In a pedal bin this part carries the push from two lever bars up to a crank at the lid's hinge. Coordinates are from the bin's middle on the floor, y to the rear, with the pedal down.

- Bars: 2.5 mm thick, at x ±79, with 5.3 mm holes at y 109.8, z 46.7. Nothing else keeps this part's lower ends in place sideways.
- Crank: a 10 mm wide jaw for 5 mm wire, at x 0, y 138.5, z 423.3.
- With the pedal up, everything is 23 mm lower.
- A bucket hangs in front, out to y 107.5. The rear wall's inside is at y 119.5, with a notch 36 mm wide above z 338.5.
- A rail crosses the notch from y 108 to 120, its underside at z 386. Behind it is a channel 33 mm wide, to y 143.
- Push: about 80 N in use, half of it from the lid's damper, and 420 N if the lid is held shut.
- Damp air. 60,000 a year.

One 5 mm wire, bent as a U, can serve as both legs and as the crank's pin. It is S355, hard drawn, bent on a wire former and zinc plated.

The ends turn outward through the bars. Their bends, with 7.5 mm radius, run just into the holes, and this keeps the legs from spreading. The legs close in from x ±72 to ±12.5, so that they pass the notch and the channel. The bow keeps 10 mm of straight wire for the jaw.

Each leg climbs between bucket and wall to a knee at z 374, slants back under the rail and then rises to the crank. The knee stands 18 mm off the straight line between the ends. With the lid held shut, 210 N x 18 mm gives about 310 MPa, and sideways bending adds to it. I estimate 440 MPa in all, near yield, so this case needs a test.

The part in OpenSCAD (millimetres):

```openscad
/*
Lift rod. One wire makes both legs; their ends turn in the bars, and the bow between them in the crank's jaw.

The origin is midway between the bars' holes, at y 109.8, z 46.7 from the bin's middle on the floor, with the pedal down.
*/

$fn = 96;

RIM_Z = 406;
HINGE_Y = 151;
HINGE_UP = 5;
LID_OPEN = 82;
PRESSED = 3.5;
PIVOT_Z = 40;
BAR_REAR = 110;
ROD_D = 5;
ROD_R = 7.5;
ROD_TOP_X = 12.5;
ROD_FOOT_X = 72;
ROD_END_X = 89;
KNEE_Y = 116.5;
KNEE_Z = 374;
ELBOW_Z = 395;
CRANK = 17.5;
CRANK_DIP = 37.5;
HINGE_Z = RIM_Z + HINGE_UP;
ROD_TOP = [HINGE_Y - CRANK * cos(LID_OPEN - CRANK_DIP), HINGE_Z + CRANK * sin(LID_OPEN - CRANK_DIP)];
ROD_FOOT = [BAR_REAR * cos(PRESSED), PIVOT_Z + BAR_REAR * sin(PRESSED)];
HALF_ROD = [
    for (p = [
        [ROD_END_X, ROD_FOOT[0], ROD_FOOT[1]],
        [ROD_FOOT_X, ROD_FOOT[0], ROD_FOOT[1]],
        [ROD_TOP_X, KNEE_Y, KNEE_Z],
        [ROD_TOP_X, ROD_TOP[0], ELBOW_Z],
        [ROD_TOP_X, ROD_TOP[0], ROD_TOP[1]]
    ]) p - [0, ROD_FOOT[0], ROD_FOOT[1]]
];
ROD_PATH = concat(HALF_ROD, [
    for (i = [len(HALF_ROD) - 1 : -1 : 0]) [-HALF_ROD[i][0], HALF_ROD[i][1], HALF_ROD[i][2]]
]);

function unit(v) = v / norm(v);

// Vector v turned by angle a about the unit axis n
function turn(v, n, a) = v * cos(a) + cross(n, v) * sin(a) + n * (n * v) * (1 - cos(a));

// Round wire of diameter d along points, bent to radius radii at each corner; the first leg runs along x
module wire(points, radii, d) {
    last = len(points) - 1;
    sides = $fn;
    dirs = [for (i = [0 : last - 1]) unit(points[i + 1] - points[i])];

    function axis(i) = unit(cross(dirs[i - 1], dirs[i]));
    function bend(i) = acos(dirs[i - 1] * dirs[i]);

    // Direction across leg i from which its ring starts, carried through the bends without twist
    function across(i) = i == 0 ? [0, 0, 1] : turn(across(i - 1), axis(i), bend(i));

    function ring(c, t, u) = [
        for (k = [0 : sides - 1])
            let (a = 360 * k / sides)
                c + d / 2 * (u * cos(a) + cross(t, u) * sin(a))
    ];

    rings = [
        ring(points[0], dirs[0], across(0)),
        for (i = [1 : last - 1])
            let (
                n = axis(i),
                a = bend(i),
                t = dirs[i - 1],
                u = across(i - 1),
                centre = points[i] - t * radii * tan(a / 2) + radii * cross(n, t),
                steps = ceil(a * $fn / 360)
            )
            for (s = [0 : steps])
                let (b = a * s / steps, tb = turn(t, n, b))
                    ring(centre - radii * cross(n, tb), tb, turn(u, n, b)),
        ring(points[last], dirs[last - 1], across(last - 1))
    ];
    end = (len(rings) - 1) * sides;

    polyhedron(
        points = [for (r = rings) for (p = r) p],
        faces = [
            [for (k = [0 : sides - 1]) k],
            for (j = [0 : len(rings) - 2])
                for (k = [0 : sides - 1])
                    let (a = j * sides + k, b = j * sides + (k + 1) % sides)
                        for (f = [[a, a + sides, b + sides], [a, b + sides, b]]) f,
            [for (k = [sides - 1 : -1 : 0]) end + k]
        ],
        convexity = 6
    );
}

wire(ROD_PATH, ROD_R, ROD_D);
```
